A care robot's folding seat swings through 90° at 30°/s, and this gear passes the motor's drive to the seat's shaft with 8 N m at the shaft, 14 N m at peak. Measured outward along the shaft from the end of its bearing boss, the mating pinion (module 1.5, 26 teeth, 20° pressure angle) has its teeth from 1 to 11 mm on an axis 52.5 mm away, while the 15 mm shaft ends at 21 mm and has a flat, 6.5 mm from its axis, from 3 mm to the end. A cover 37 mm from the shaft's axis limits the room; the gear runs dry indoors, and 300 a year are needed.

The centre distance settles the tooth count: 2 × 52.5 / 1.5 − 26 = 44. The tips then reach 34.5 mm from the axis, which leaves 2.5 mm to the cover.

At peak the teeth carry 14 / 0.033 = 424 N. Over a 10 mm face that is about 424 / (10 × 1.5 × 0.39) = 72 MPa at the root, which C45 stands without hardening. The blank is turned and reamed, then hobbed. The teeth are cut 0.1 mm thin for backlash, and the gear is blackened against rust.

A hub 28 mm across and 10 mm long stands on the outer side. It holds an M5 set screw clear of the teeth, and the screw bears on the shaft's flat. Face and hub together are 20 mm long, so the gear starts 1 mm off the boss and ends flush with the shaft.

The model, in build123d:

```python
"""Seat gear, about the shaft's axis. z runs outward from the gear's inner face, which lies 1 mm off the end of the bearing boss."""

import math
from build123d import *

SEAT_Y = 356
SEAT_Z = 435
SEAT_SHAFT = 15
SEAT_SHAFT_FLAT = 14
SEAT_ARM_X = 132.5
MODULE, GEAR_TEETH, PINION_TEETH, GEAR_W, GEAR_X, GEAR_HUB = 1.5, 44, 26, 10, 152, (28, 10)
SEAT_MOTOR_ANGLE = 16  # ahead of plumb under the pivot
SIDES = (1, -1)
X, Y, Z = Vector(1, 0, 0), Vector(0, 1, 0), Vector(0, 0, 1)


def facing(at, way, across=None):
    """The place at a point whose z axis points that way."""
    return Location(Plane(Vector(at), x_dir=across, z_dir=Vector(way)))


def rod(d, at, way, length):
    """A cylinder from a point along a direction."""
    return Solid.make_cylinder(d / 2, length, Plane(Vector(at), z_dir=Vector(way)))


def rounded(corners, radius=0):
    """A polygon with round corners; a corner may give its own radius as a third number."""
    p, ends, arcs = [Vector(*c[:2]) for c in corners], [], []
    for k, corner in enumerate(corners):
        a, b = (p[k - 1] - p[k]).normalized(), (p[(k + 1) % len(p)] - p[k]).normalized()
        r, half = corner[2] if len(corner) > 2 else radius, math.radians(a.get_angle(b)) / 2
        ends.append((p[k] + a * r / math.tan(half), p[k] + b * r / math.tan(half)))
        if (ends[-1][0] - ends[-1][1]).length > 0.01:
            arcs.append(Edge.make_three_point_arc(ends[-1][0], p[k] + (a + b).normalized() * (r / math.sin(half) - r), ends[-1][1]))
    face = Face(Wire(arcs + [Edge.make_line(a[1], b[0]) for a, b in zip(ends, ends[1:] + ends[:1]) if (a[1] - b[0]).length > 0.001]))
    return face if face.normal_at().Z > 0 else -face


def pairs(*points):
    """Each point on both sides of the robot."""
    return [Vector(s * p[0], *p[1:]) for p in points for s in SIDES]


def turned(profile):
    """The half section of a round piece, from diameters and heights."""
    return Plane.XZ * rounded([(d / 2, z) for d, z in profile])


GRUB = "ISO4026"
PITCHES = {3: 0.5, 4: 0.7, 5: 0.8, 6: 1, 8: 1.25, 12: 1.75}
CLEARANCES = {3: 3.4, 3.5: 4, 3.9: 4.5, 4: 4.5, 5: 5.5, 6: 6.6, 8: 9}
INSERT = (5, 6)  # brass insert M4: hole and length
CLINCH = {3: (4.2, 6.3, 1.5), 4: (5.4, 7.9, 2), 5: (6.4, 8.7, 2)}  # self-clinching nuts: shank, body and its height


def tapped(size, at, way, deep):
    """A blind thread, and the tap drill's run beyond it."""
    return rod(size, at, way, deep) + rod(round(size - PITCHES[size] + 0.01, 1), at, way, deep + 3 * PITCHES[size])


class Screws:
    """Like screws. Each spot is where a head bears and the way it faces, within frame; grip is what the shank passes before its thread.
    A sheet too thin to be tapped carries clinch nuts on its far side."""

    def __init__(self, standard, size, length, grip, spots, frame=Location(), sheet=0):
        self.kind, self.size, self.length, self.grip, self.spots, self.sheet = (standard, size, length), size, length, grip, spots, sheet
        self.thread_depth = length - grip + 2 * PITCHES.get(size, 0)
        self.places = [frame * facing(*spot) for spot in spots]
        self.seats = [place * Pos(0, 0, -grip) for place in self.places]
        self.nuts = [seat * Pos(0, 0, -sheet) * Rot(180, 0, 0) for seat in self.seats]

    def holes(self):
        return [rod(CLEARANCES[self.size], at + way, -way, self.grip + 2) for at, way in self.spots]

    def threads(self, through=0):
        """Blind threads, or threads through a wall that thick."""
        if through:
            return [rod(self.size, at - way * (self.grip - 1), -way, through + 2) for at, way in self.spots]
        return [tapped(self.size, at - way * self.grip, -way, self.thread_depth) for at, way in self.spots]

    def nut_holes(self):
        return [rod(CLINCH[self.size][0], at - way * (self.grip - 1), -way, self.sheet + 2) for at, way in self.spots]

    def sockets(self):
        return [rod(INSERT[0], at - way * (self.grip - 1), -way, INSERT[1] + 3) for at, way in self.spots]


def faced(way, points):
    return [(Vector(p), Vector(way)) for p in points]


SEAT_MOTOR_AT = Vector(0, SEAT_Y, SEAT_Z) + Vector(0, 0, -MODULE * (GEAR_TEETH + PINION_TEETH) / 2).rotate(Axis.X, -SEAT_MOTOR_ANGLE)
SEAT_SET_SCREWS = Screws(GRUB, 5, 6, 0, faced(Y, pairs((SEAT_ARM_X - 7, SEAT_Y + SEAT_SHAFT_FLAT - SEAT_SHAFT / 2 + 6, SEAT_Z))
                                              + [(GEAR_X + GEAR_W + GEAR_HUB[1] / 2, SEAT_Y + SEAT_SHAFT_FLAT - SEAT_SHAFT / 2 + 6, SEAT_Z), SEAT_MOTOR_AT + (GEAR_X + GEAR_W + GEAR_HUB[1] / 2, 11, 0)]))


def gear_profile(teeth, bore):
    tips = MODULE * (teeth + 2)
    return [(bore, 0), (tips, 0), (tips, GEAR_W), (GEAR_HUB[0], GEAR_W), (GEAR_HUB[0], GEAR_W + GEAR_HUB[1] - 0.5), (GEAR_HUB[0] - 1, GEAR_W + GEAR_HUB[1]), (bore, GEAR_W + GEAR_HUB[1])]


BACKLASH = 0.1
GEAR_TURN = (-90 - SEAT_MOTOR_ANGLE) % (360 / GEAR_TEETH)
teeth = GEAR_TEETH
bore = SEAT_SHAFT
set_screw = -GEAR_TURN

pitch = MODULE * teeth / 2
base, root, tip = pitch * math.cos(math.radians(20)), pitch - 1.25 * MODULE, pitch + MODULE

def flank(r, side):
    roll, at_pitch = math.acos(min(base / r, 1)), math.radians(20)
    half = (math.pi * MODULE / 2 - BACKLASH) / (2 * pitch) + math.tan(at_pitch) - at_pitch - math.tan(roll) + roll
    return Vector(r * math.cos(half), side * r * math.sin(half))

start = max(base, root)
flanks = [Edge.make_three_point_arc(flank(start, s), flank(pitch, s), flank(tip, s)) for s in SIDES]
corners = [flank(start, -1), flank(root - 1, -1), flank(root - 1, 1), flank(start, 1)]
tooth = Face(Wire([*flanks, Edge.make_line(flank(tip, 1), flank(tip, -1)), *(Edge.make_line(a, b) for a, b in zip(corners, corners[1:]))]))
with BuildPart() as part:
    with BuildSketch():
        Circle(root)
        with PolarLocations(0, teeth):
            add(tooth)
    extrude(amount=GEAR_W)
    revolve(turned(gear_profile(teeth, 0)[3:-1] + [(0, GEAR_W + GEAR_HUB[1]), (0, GEAR_W)]), Axis.Z)
    add([rod(bore, (0, 0, 0), Z, 30), rod(SEAT_SET_SCREWS.size, (0, 0, GEAR_W + GEAR_HUB[1] / 2), X.rotate(Axis.Z, set_screw), 20)], mode=Mode.SUBTRACT)

result = part.part
```
